Please design the upper stop for a robot's rocking suspension arm. The arm's nose is 25 mm wide and passes over the floor plate, 37 mm above it, with its top at 61 mm. A rubber buffer 25 mm in diameter and 20 mm high stands on it. The buffer must touch the stop after the nose has risen 17 mm.

When a drive wheel rides up on a bump and carries half of the 800 kg laden robot, the buffer pushes up with 2.4 kN.

The floor plate is 6 mm steel and can be drilled and reached from below. The arm is lowered in from above before the stop goes on, and has to come out again for repair. Each robot has two arms; we build 60 robots a year.

The push is upward and the only support is the floor, so the stop has to straddle the nose. It is a portal, cut by laser in one piece from 20 mm aluminium 6061-T6 plate.

Its underside is 98 mm above the floor: 61 for the nose's top, 20 for the buffer and 17 of travel. The opening is 31 mm wide, which leaves 3 mm on each side of the nose.

The crossbar is 16 mm deep. Taken as a simple beam on the legs' centres, 47 mm apart, it sees 2,400 × 47 / 4 = 28 N m, or 33 MPa on 853 mm³.

The stop must come off before the arm can be lifted out, so it is screwed. Each foot has an M8 thread 16 mm deep, and a screw from below enters it by 14 mm. Legs of 16 × 20 mm leave 4 mm of metal beside the thread at its thinnest.

The model, in CadQuery:

```python
"""Rocker stop. Bridges the arm's nose, and ends the wheel's travel upward."""

import cadquery as cq

FLOOR_Z = 42
ARM_T = 25
NOSE_Z = (79, 103)
BRIDGE_Z, BRIDGE_T, BRIDGE_LEG, BRIDGE_SPAN = sum(NOSE_Z) - FLOOR_Z, 20, 16, ARM_T + 6  # the nose's buffers work between the floor and this bridge


def both_sides(half):
    return half + [(-x, y) for x, y in half[::-1]]


def turned(profile):
    """Revolves a profile of (diameter, z) about z."""
    return cq.Workplane("XZ").polyline([(d / 2, z) for d, z in profile]).close().revolve(360, (0, 0, 0), (0, 1, 0))


BRIDGE_FEET = [s * (BRIDGE_SPAN + BRIDGE_LEG) / 2 for s in (-1, 1)]


def tapped_end(size, z, way, depth):
    """The profile of a blind tapped hole, from its floor out to its mouth at z."""
    core = {6: 5, 8: 6.8, 10: 8.5}[size]
    return [(0, z + way * (depth + 6 + 0.3 * core)), (core, z + way * (depth + 6)), (core, z + way * depth), (size, z + way * depth), (size, z)]


BRIDGE_THREAD = 16

inner, outer, under = BRIDGE_SPAN / 2, BRIDGE_SPAN / 2 + BRIDGE_LEG, BRIDGE_Z - FLOOR_Z
bridge = (
    cq.Workplane("XZ")
    .polyline(both_sides([(inner, under), (inner, 0), (outer, 0), (outer, under + BRIDGE_LEG)]))
    .close()
    .extrude(BRIDGE_T / 2, both=True)
    .edges("|Y and (not <Z)")
    .fillet(3)
)
for x in BRIDGE_FEET:
    bridge = bridge.cut(turned([*tapped_end(8, 0, 1, BRIDGE_THREAD), (0, 0)]).translate((x, 0, 0)))

result = bridge
```
